Behind the right side of a robot vacuum's bumper sit an infrared pair, a dock receiver and a blue lamp. They need a window that passes infrared, glows blue and hides the board.

Take the body's upright axis as datum, front -y, this window's side +x, floor z = 0.

- The bumper is ABS, 2.5 thick. Its inner face has radius 162.2 at z 52 and leans inward 0.5 degrees going up.
- The opening is a round-ended slot, cut along x. Seen that way it is 56.8 long and 15.4 high at the outside, centred on y -55.5, z 52. It narrows inward by 0.6 degrees a side.
- Keep outside radius 158, as the bumper moves toward the chassis.

The bumper knocks against furniture, and a thumb may press the window with 25 N when the robot is carried. We need 100,000 a year.

Polycarbonate takes knocks and can be tinted blue while it still passes infrared, so the window is moulded in it.

The pane follows the bumper's curve and fills 1.4 of the 2.5 wall. Its face thus lies 1.1 below the bumper's, out of reach of flat furniture. Seen along x it is 56 x 14.6, which leaves roughly 0.1 to 0.35 round it in the tapering slot. Its edges run along x like the opening's, so it goes straight in from behind.

A flange 1.4 thick reaches 2.7 past the pane all round and lies against the inner wall, where it is bonded. It covers the gap and sets the depth. The bond is about 130 long and 2.4 wide, so a thumb's 25 N puts only 25 / 310 = 0.08 MPa on it.

The flange's inner face is at radius 160.8, clear of the 158 limit.

The part in CadQuery (millimetres):

```python
"""Right window."""

from math import asin, degrees, radians, sin, tan
import cadquery as cq

WALL = 2.5
LOW_DRAFT = 0.5
BUMPER_R = 165
BUMPER_Z = 18.7
WINDOW_Z = 52
WINDOW_H = 15
SIDE_WINDOW_W = 60
SIDE_WINDOW_ANGLE = 70


def lean(height, draft=LOW_DRAFT):
    return abs(height) * tan(radians(draft))


def bumper_inside(z):
    return BUMPER_R - WALL - lean(z - BUMPER_Z)


def square(angle):
    """The axis nearest to that direction, along which the mould's slide runs."""
    return 90 * round(angle / 90)


def window_slot(angle, width, grow):
    """A window's outline, seen along its slide, extruded through the bumper's wall."""
    skew, half = angle - square(angle), degrees(asin(width / 2 / BUMPER_R))
    start, end = (BUMPER_R * sin(radians(skew + s * half)) for s in (-1, 1))
    return (
        cq.Workplane("YZ", origin=(BUMPER_R - 40, 0, WINDOW_Z))
        .center((start + end) / 2, 0)
        .slot2D(end - start + 2 * grow, WINDOW_H + 2 * grow)
        .extrude(40)
    )


def window_band(inner, outer):
    """A ring that follows the bumper's inner wall, from inner to outer beyond it."""
    low, high = WINDOW_Z - 20, WINDOW_Z + 20
    return (
        cq.Workplane("XZ")
        .polyline([
            (bumper_inside(low) + inner, low),
            (bumper_inside(low) + outer, low),
            (bumper_inside(high) + outer, high),
            (bumper_inside(high) + inner, high),
        ])
        .close()
        .revolve(360, (0, 0, 0), (0, 1, 0))
    )


pane = window_band(-1.4, 1.4).intersect(window_slot(SIDE_WINDOW_ANGLE, SIDE_WINDOW_W, -0.2))
# flange behind the wall
flange = window_band(-1.4, 0).intersect(window_slot(SIDE_WINDOW_ANGLE, SIDE_WINDOW_W, 2.5))

result = pane.union(flange)
```
